Cold end of a small hot-air engine: it holds the hot tube, guides air to a port and sheds heat. Datum: front face and tube axis; depths run backward.

- Hot tube: glass, 15 mm outside, 13.4 mm bore, open end at 10 mm. It must seal, push in by hand and resist 5.3 N.
- Displacer: 12.4 mm across; its face comes forward to 10.1 mm. Leave about 1 mm.
- Rod guide: pressed in on the axis, seat 6.025 mm and 9 mm long, shoulder on the front face.
- Frame head: a flat face 11 mm to one side of the axis, from 0 to 11 mm deep. At 5.5 mm it has a 3 mm air port, with M3 screws 7 mm either side that reach 7 mm past the face.
- Inside: 0.3 bar, about 50 °C; the tube's far end is at 300 °C.
- 10,000 a year.

Heat has to leave through the body and into the frame, so this is aluminium 6061, turned and then milled and drilled. It is 25 mm across and 20 mm long.

The front wall is 9 mm thick. That supports the whole guide seat, bored 6 mm, leaves the displacer 1.1 mm, and has room for screws and air duct. Air enters a 2.5 mm hole 5.3 mm off the axis and meets a 3 mm cross hole from the flat.

The tube slides into a 15.2 mm bore with a 0.5 mm lead-in. Two grooves leave 1.2 mm round the glass, which squeezes 1.5 mm FKM O-rings by 20%; the rings seal and grip it.

Two round grooves, 3 mm wide, add outside surface. They are only 1.5 mm deep, which leaves 2.3 mm over the seal groove.

The flat is 11.9 mm wide, so the M3 holes start on the curve beside it and need spot-facing.

The model, in CadQuery:

```python
"""Cooler. Front face at z = 0, flat toward +y."""

from math import radians, tan
import cadquery as cq

OFFSET = 16  # from the frame's middle plane to each cylinder's axis
M3 = 3
M3_DRILL = 2.5
FRAME_T = 10
HEAD_L = 11
SCREW_PITCH, PORT_D = 14, 3  # cylinder screws and air port
SIDE = OFFSET - FRAME_T / 2  # from a cylinder's axis to its flat
COOLER_D, COOLER_L, COOLER_EDGE = 25, 20, 1.3
FIN_GROOVES, FIN_GROOVE_W = (11.6, 16), 3  # from the front face
TUBE_D = 15
TUBE_BORE = 13.4
TUBE_SEAT_D, TUBE_SEAT_L = 15.2, 10
GLAND_W = 2
GLAND_DEPTH = 1.2
TUBE_SEALS = (13.2, 17)  # from the front face
COOLER_WALL, DUCT_D, DUCT_AT = 9, 2.5, 5.3  # front wall and the duct through it
TAP_DEPTH = 8.5
GUIDE_SEAT = 6


def point(d):
    """Length of a 118 degree drill point."""
    return d / 2 / tan(radians(59))


def drilled(d, depth):
    """A blind hole with its drill point, from z = 0 downward."""
    return (
        cq.Workplane("XZ")
        .polyline([(0, 0), (0, -depth - point(d)), (d / 2, -depth), (d / 2, 0)])
        .close()
        .revolve(360, (0, 0), (0, 1))
    )


cooler = (
    cq.Workplane("XY")
    .circle(COOLER_D / 2)
    .extrude(-COOLER_L)
    .faces("|Z")
    .edges()
    .chamfer(COOLER_EDGE)
    .faces("<Z")
    .workplane(origin=(0, 0, -COOLER_L))
    .cboreHole(TUBE_BORE, TUBE_SEAT_D, TUBE_SEAT_L, COOLER_L - COOLER_WALL)
    .faces(">Z")
    .workplane(origin=(0, 0, 0))
    .hole(GUIDE_SEAT)
    .faces("<Z")
    .edges(cq.selectors.RadiusNthSelector(0))
    .chamfer(0.5)
)

fin_grooves = (
    cq.Workplane("XZ")
    .pushPoints([(COOLER_D / 2, -z) for z in FIN_GROOVES])
    .circle(FIN_GROOVE_W / 2)
    .revolve(360, (0, 0), (0, 1))
)
cooler = cooler.cut(fin_grooves)

for z in TUBE_SEALS:
    gland = (
        cq.Workplane("XY", origin=(0, 0, -z - GLAND_W / 2))
        .circle(TUBE_D / 2 + GLAND_DEPTH)
        .extrude(GLAND_W)
    )
    cooler = cooler.cut(gland)

flat = (
    cq.Workplane("XY", origin=(0, SIDE, -FIN_GROOVES[0]))
    .box(COOLER_D, COOLER_D, FIN_GROOVES[0], centered=(True, False, False))
)
cooler = cooler.cut(flat)

# air port and screw holes, from the flat inward
port = drilled(PORT_D, SIDE - DUCT_AT + 0.5).rotate((0, 0, 0), (1, 0, 0), -90)
cooler = cooler.cut(port.translate((0, SIDE, -HEAD_L / 2)))

threads = (
    cq.Workplane("XZ", origin=(0, SIDE, -HEAD_L / 2))
    .pushPoints([(-SCREW_PITCH / 2, 0), (SCREW_PITCH / 2, 0)])
    .circle(M3 / 2)
    .extrude(TAP_DEPTH)
)
cooler = cooler.cut(threads)

tap_drill = drilled(M3_DRILL, TAP_DEPTH + 1.5).rotate((0, 0, 0), (1, 0, 0), -90)
for x in (-SCREW_PITCH / 2, SCREW_PITCH / 2):
    cooler = cooler.cut(tap_drill.translate((x, SIDE, -HEAD_L / 2)))

# duct from the tube's bore up to the air port
duct = drilled(DUCT_D, COOLER_WALL - HEAD_L / 2 + 0.5).rotate((0, 0, 0), (1, 0, 0), 180)
cooler = cooler.cut(duct.translate((0, DUCT_AT, -COOLER_WALL)))

result = cooler
```
